Between the two plates of a robot's elbow fork, a motor's encoder and some cable plugs need a guard. Datum is the elbow axis, with z along the forearm, x to its front and y across. The plates' inner faces are at y = ±34 and the fork's root is at z = 112; beyond x = ±46 it slopes away from the axis at 36.9°. The encoder, 38 mm in x and 48 mm in y, stands out to z = 88. The upper arm folds into the fork from both sides: its end is a round of 54 mm radius about the axis, and at the extreme its flat flank touches that round and lies 39.4° to the root. Two polyurethane buffers, 20 mm across and 8 mm high, on pads 24 mm wide stand at x = ±45 and must stay free to meet the arm. M3 screws come through the plate at y = -34, at x = ±36, z = 106.5. The yearly need is 500.

The folding arm leaves a wedge of space, so the guard is a V. Its flanks rise at 39.5° from a tip 70 mm from the axis before rounding, and just clear the arm at the extreme. Inside, the encoder's corners are about 0.4 mm away. That fixes the wall: 1.8 mm along the forearm, or 1.4 mm square to the flank.

PA12 sintered from powder makes such a thin wall without tools or draft, and tolerates a rub. Dyed black, it needs no paint.

The guard is 67 mm wide. It lies against the plate with the screws and stops 1 mm short of the other, so that it can be slid in. Two bosses, 9 mm across and 8 mm long, have 4 mm holes for threaded inserts, since M3 threads in nylon would wear. A notch at each end, 36 mm wide and starting at x = ±32, lets the buffer stand through and leaves it room to swell. At the extreme the arm leaves 3.5 mm of the buffer's 8 mm; polyurethane keeps its volume, so the buffer swells to 20 × √(8 / 3.5) = 30 mm on average, and to about 35 mm at its middle. A notch 27 mm wide from x = ±37 would do for the buffer at rest, but would be 8 mm too narrow and almost 5 mm too short for the squeezed one, which would press on its edges.

The part in CadQuery (millimetres):

```python
"""Roll motor cover. A wedge between the fork's plates that the upper arm clears with the buffers squeezed; these stand through it."""

import math
import cadquery as cq

FORK_GAP = 34
WEDGE_SCREW = (36, 106.5)
WEDGE_TIP = 70
ROLL_SEAT = 137
ELBOW_PAD = 24

WEDGE_SCREWS = [(k * WEDGE_SCREW[0], WEDGE_SCREW[1]) for k in (-1, 1)]
WEDGE_SLOPE = math.tan(math.radians(39.5))

half, wall = 52, 1.8
flank = WEDGE_TIP + half * WEDGE_SLOPE
profile = [
    (0, WEDGE_TIP),
    (half, flank),
    (half, flank + wall),
    (0, WEDGE_TIP + wall),
    (-half, flank + wall),
    (-half, flank),
]

plate = cq.Workplane("XZ", origin=(0, -FORK_GAP, 0))
wedge = (
    plate.polyline(profile).close().extrude(-(2 * FORK_GAP - 1))
    .edges(cq.selectors.NearestToPointSelector((0, -0.5, WEDGE_TIP + wall))).fillet(4.4)
    .edges("|Y").edges("<Z").fillet(6)
)
bosses = plate.pushPoints(WEDGE_SCREWS).circle(9 / 2).extrude(-8)
holes = plate.pushPoints(WEDGE_SCREWS).circle(4 / 2).extrude(-8)

# a squeezed buffer swells to 35
buffers = (
    cq.Workplane("XY", origin=(0, 0, WEDGE_TIP))
    .pushPoints([(-half, 0), (half, 0)])
    .rect(40, ELBOW_PAD + 12)
    .extrude(ROLL_SEAT - WEDGE_TIP)
    .edges("|Z").fillet(4)
)

result = wedge.union(bosses).cut(holes).cut(buffers)
```
